Needed: the middle piece of a robot's two-axis wrist. It sits between two forks set at right angles and lets the hand bend ±70° and swing ±30°. Both axes meet in its centre.

- The forks are in one piece, so the pivots go in after the cross is in place. They are hardened dowel pins, 6 × 14 mm, which end 25 mm from the centre.
- Each fork has two flanged bushes for these pins. The flange faces stand 36.1 mm apart and take the end thrust.
- Through the centre, along the forearm, pass 32 steel coils and a cable, all within a circle of 19 mm.
- Peak load: 750 N on each pin, along the forearm; one axis's pins are loaded up, the other's down.
- Three a year, dry, no lubrication.

A solid spider would block the coils, so the cross is a square ring: 36 mm across, 10 mm thick, with a 22 mm hole. Against the bush flanges that leaves 0.05 mm of play a side.

Four 5.99 mm bores take the pins in a press fit. Each pin is held over 7 mm, from the ring's outside to the edge of the hole, and another 7 mm reaches out into its bush.

The weak place is the ring at a bore, where 2 mm is left above and below the pin. A pin's 750 N acts at the middle of its bush, 21.5 mm from the other axis, and the two bores on that axis share the bending, so 375 N × 21.5 mm bends a section of 91 mm³: 88 MPa. 42CrMo4 carries that with ease and grips the pins well behind such thin walls.

It is milled from plate and blackened. The two opposite bores of each axis must lie in one line, or the wrist binds.

CAD program (FreeCAD, mm):

```python
"""Wrist cross."""

import FreeCAD as App
import Part
from FreeCAD import Vector

PRESS = 0.01
CROSS = 18
TRUNNION = 6


def make_wrist_cross():
    cross = Part.makeBox(2 * CROSS, 2 * CROSS, 10, Vector(-CROSS, -CROSS, -5))
    corners = [e for e in cross.Edges if e.BoundBox.ZLength > 9]
    cross = cross.makeFillet(12, corners)
    cross = cross.cut(Part.makeCylinder(22 / 2, 10, Vector(0, 0, -5)))
    for axis in (Vector(1, 0, 0), Vector(0, 1, 0)):
        cross = cross.cut(Part.makeCylinder((TRUNNION - PRESS) / 2, 2 * CROSS, axis * -CROSS, axis))
    return cross


result = make_wrist_cross()
Part.show(result)
```
